Two brake levers on a robot's drive arm are freed by hand through two Bowden cables. This part anchors both sheaths between the levers.

Datum: the pan's top face, midway between the levers; x runs toward the left lever.

1. The lever eyes are 10 mm across and 40.2 mm up, with inner faces at x = ±37. Each is pulled inward 8 mm.
2. Each 4 mm sheath arrives from beyond the opposite lever and must clear that lever through its whole stroke.
3. Each sheath ends in a bought stop with an M5 stud 11 mm long and a nut. Its wire must leave in line with its eye.
4. The pan has M4 threads at x = 24 and 35 on the centre line, and 2.5 mm dowels at x = 24, 9 mm to either side.
5. Either sheath alone may push with 100 N.
6. Nothing may stand higher than 70 mm.

If both wires ran level, each sheath would meet the opposite lever's eye. So the upright leans 12 degrees. One sheath then passes under the right lever and the other over the left, about 7 mm clear, and both wires leave square to the sheet.

That puts the two 5.5 mm stud holes 33.1 and 48.5 mm up the slope. The sheet is 3.04 mm aluminium, laser-cut and bent once at a 4 mm inside radius, so one bend sets the angle of both cables.

The two pushes mostly cancel. The bad case is 100 N on the upper stop alone: 4.85 N m on a section of 28 × 3.04 mm, or 43 mm³, gives 112 MPa. The 5052-H32 sheet yields at about 190.

The foot is 34 mm long, to take both screws in line. Its 2.8 mm holes drop over the dowels and keep the bracket from creeping or turning if the screws slip.

CAD program (FreeCAD, mm):

```python
"""Release bracket. It stands on the drive arm's pan between the brake levers, and takes the thrust of both sheaths.

Here the x axis is the heel, where the outer faces meet, 7 mm from the brief's datum toward the left lever; y runs as the brief's x, and z is up.
"""

import math
import FreeCAD as App
import Part
from FreeCAD import Vector

SIDES = (1, -1)  # the left lever, then the right
CLEAR = {2: 2.4, 3: 3.4, 4: 4.5, 5: 5.5, 6: 6.6}  # clearance holes for screws
WALL = 3
WHEEL_R = 75
ROCKER_T = 4.76
ROCKER_HALF = 170
ROCKER_FLOOR = 30
BRAKE_AT = -130
BRAKE_EYE = (10, 6)
RELEASE_BRACKET, RELEASE_HEEL, RELEASE_LEAN, RELEASE_HOLES = (28, 57), 7, 12, [(0, y) for y in (17, 28)]
RELEASE_FOOT = 34
RELEASE_DOWEL_HOLE = 2.8
RELEASE_DOWELS = [(x, 17) for x in (-9, 9)]
BRACKET_T, BRACKET_BEND = 3.04, 4


def polar(radius, angle):
    return radius * math.sin(math.radians(angle)), -radius * math.cos(math.radians(angle))


def bores(places, diameter, axis=Vector(0, 0, 1), depth=4 * WALL):
    """Cutters for holes, each centred on its place."""
    return [Part.makeCylinder(diameter / 2, depth, Vector(*place) - axis * (depth / 2), axis) for place in places]


PAN_TOP, EYE_X = ROCKER_FLOOR + ROCKER_T, ROCKER_HALF + BRAKE_AT - BRAKE_EYE[1] / 2  # the inner faces of the levers' eyes
SHEATH_UP = [round(Vector(side * EYE_X - RELEASE_HEEL, WHEEL_R - PAN_TOP, 0).dot(Vector(*polar(1, 180 + RELEASE_LEAN), 0)), 1) for side in SIDES]  # each in line with its eye


def upright(size, foot_holes, holes, foot, thickness=BRACKET_T, bend=BRACKET_BEND, foot_d=CLEAR[4], lean=0):
    """An L of sheet whose outer faces meet on the x axis, its foot on z = 0; holes lists places (x, up) in the upright by diameter."""
    width, height = size
    across = Vector(0, math.cos(math.radians(lean)), math.sin(math.radians(lean)))
    top = Vector(0, *polar(height, 180 + lean))
    heel = Vector(0, 0, 0)
    inner = Vector(0, thickness / math.tan(math.radians(90 + lean) / 2), thickness)
    corners = [top, heel, Vector(0, foot, 0), Vector(0, foot, thickness), inner, top + across * thickness]
    section = Part.Face(Part.makePolygon(corners + corners[:1]))
    section.translate(Vector(-width / 2, 0, 0))
    bracket = section.extrude(Vector(width, 0, 0))

    for corner, radius in ((heel, bend + thickness), (inner, bend)):
        bracket = bracket.makeFillet(radius, [e for e in bracket.Edges if e.CenterOfMass.distanceToPoint(corner) < 1e-4])
    # the free corners are the only edges as long as the sheet is thick
    bracket = bracket.makeFillet(3, [e for e in bracket.Edges if abs(e.Length - thickness) < 1e-4])

    cutters = bores(foot_holes, foot_d)
    for diameter, places in holes.items():
        cutters += bores([(x, *polar(up, 180 + lean)) for x, up in places], diameter, across)
    return bracket.cut(cutters)


bracket = upright(RELEASE_BRACKET, RELEASE_HOLES, {CLEAR[5]: [(0, up) for up in SHEATH_UP]}, foot=RELEASE_FOOT, lean=RELEASE_LEAN)
result = bracket.cut(bores(RELEASE_DOWELS, RELEASE_DOWEL_HOLE))
Part.show(result)
```
